If a leg of a motion platform runs away outward, something soft must stop it before metal meets metal.

The space is a ring between a sliding rod of 80 and a tube bored to 110. Datum is the fixed collar that closes the tube's top. A steel carrier, 109 across, comes up the tube and should first touch 86 mm below the collar. It must stand still 32 mm later, because just beyond that the ring round the screw's tip starts to run out of its bore in the rod, and at 34 mm the carrier strikes the screws in the tube wall.

The energy is 1.6 kJ, plus a little from the load. The bearings behind it bear 200 kN. Four M6 screws through the tube wall, 49 mm below the collar, reach in to a radius of 52.5 to keep the part from sliding down. The rod must never rub on it in normal running. Some grease is present. 72 a year.

A steel spring for 1.6 kJ won't fit in a 15 mm gap, so I fill the gap with hard polyurethane, 64 Shore D. At 8 J/cm³ it takes 200 cm³.

A sleeve of 85 × 101.5, 86 long, has 208 cm³ and takes about 1.7 kJ. The margin is thin, and a drop test has to confirm it. The force should peak near 110 kN.

The material bulges as it shortens, so it needs free room. Crushed to 54 mm, the sleeve fills about nine tenths of the ring. A much thicker one would lock solid before 32 mm.

The bore clears the rod by 2.5 mm all round. Two thin ribs of 109 centre the sleeve in the tube. The lower face of the second is 46 mm from the collar, where it rests on the four screws. At this number it is turned from tube stock, without a mould.

The part in FreeCAD (millimetres):

```python
"""Top buffer, drawn upside down: z = 0 is the end against the collar, and z runs down the tube."""

import FreeCAD as App
import Part
from FreeCAD import Vector

TOP_BUFFER = (85, 101.5, 109)
BUFFER_H = 86
BUFFER_RIB_W, BUFFER_RIBS_Z = 3, (12, 43)


def buffer(bore, outside, ribs_d):
    """A sleeve that thickens into the room round it as it is crushed; two thin ribs centre it."""
    r = outside / 2
    ribs = [Part.makeCylinder(ribs_d / 2, BUFFER_RIB_W, Vector(0, 0, z)) for z in BUFFER_RIBS_Z]
    part = Part.makeCylinder(r, BUFFER_H).multiFuse(ribs)
    part = part.cut(Part.makeCylinder(bore / 2, BUFFER_H + 2, Vector(0, 0, -1))).removeSplitter()
    ends = [e for e in part.Edges if e.BoundBox.ZMax < 0.01 or e.BoundBox.ZMin > BUFFER_H - 0.01]
    return part.makeChamfer(0.5, ends)


result = buffer(*TOP_BUFFER)
Part.show(result)
```
